- Four of these pull a servo motor's three aluminium body pieces together: 20,000 a year.
- Datum: the seat under the head.
- The seat lies in an open notch 6.4 mm wide and 3.5 mm deep; nothing may stand out of it, as the machine's plate closes it.
- Clearance holes of 3.4 mm run from the seat to 71 mm.
- There an M3 thread in cast aluminium begins, with 8.5 mm of full thread in a 10.5 mm hole.
- Tightened to 0.8 Nm, about 1.3 kN.
- Screw and body then warm by about 80 °C together.
- The notch is open at the motor's side, so the head gets wet when the machine is hosed.

Heat sets the strength. Aluminium outgrows steel by 11 × 10⁻⁶ × 80 = 0.09%, which can add about 1.3 kN to the 1.3 kN from tightening. On the M3 thread's 5.03 mm² that makes some 520 MPa. Class 8.8 yields at 640 MPa; class 4.8, at about 340 MPa, would stretch.

So it is 23MnB4 wire, cold headed, thread rolled, then hardened and tempered. At 20,000 a year heading wastes no bar, and stock lists don't reach this length.

The body's paint alone wouldn't keep the screw from rust: the key chips it in the socket, and the head gets wet there. So the screw gets 5 µm of zinc plating all over, then the paint on the head alone. The zinc adds 20 µm to the thread's pitch diameter, which is the room that 6g leaves. The paint stays clear of the seat, where it would creep and slacken the screw.

The length is 78 mm. That puts 7 mm, more than two diameters, into the aluminium and stops 1.5 mm before the full thread ends. The cylindrical head is 5.5 mm across and 3 mm high, so it sits 0.5 mm below the plate. A 2.5 mm hexagon socket lets the key come from the front, since the notch has no room for a spanner. The tip is chamfered to find the thread at the far end.

The model, in build123d:

```python
"""Tie screw. Zinc plated all over, 5 µm thick, then painted on the head alone, clear of its seat."""

from build123d import *

CAST_FILLET = 1
TIE_LENGTH = 78
CAP_HEAD_D = 5.5
CAP_HEAD_HEIGHT = 3
TIE_SOCKET = (2.5, 1.6)


def half_section(points, rounded=(), radius=CAST_FILLET):
    """A section of (radius, z) points, to revolve about Z; the points listed by index are rounded."""
    with BuildSketch(Plane.XZ) as section:
        Polygon(*points, align=None)
        for index in rounded:
            fillet(section.vertices().sort_by_distance(points[index])[0], radius)
    return section.sketch


def hex_socket(top, across_flats):
    with BuildSketch(Plane.XY.offset(top)) as socket:
        RegularPolygon(across_flats / 2, 6, major_radius=False)
    return socket.sketch


def tie_screw_head():
    rim = CAP_HEAD_D / 2
    return [(0, CAP_HEAD_HEIGHT), (rim - 0.4, CAP_HEAD_HEIGHT), (rim, CAP_HEAD_HEIGHT - 0.4), (rim, 0), (1.5, 0)]


def long_screw(head, length, key, socket_depth):
    """An M3 screw, far longer than the standard lists."""
    with BuildPart() as screw:
        revolve(half_section([*head, (1.5, 0.3 - length), (1.2, -length), (0, -length)]), Axis.Z)
        extrude(hex_socket(head[0][1], key), amount=-socket_depth, mode=Mode.SUBTRACT)
    return screw.part


result = long_screw(tie_screw_head(), TIE_LENGTH, *TIE_SOCKET)
```
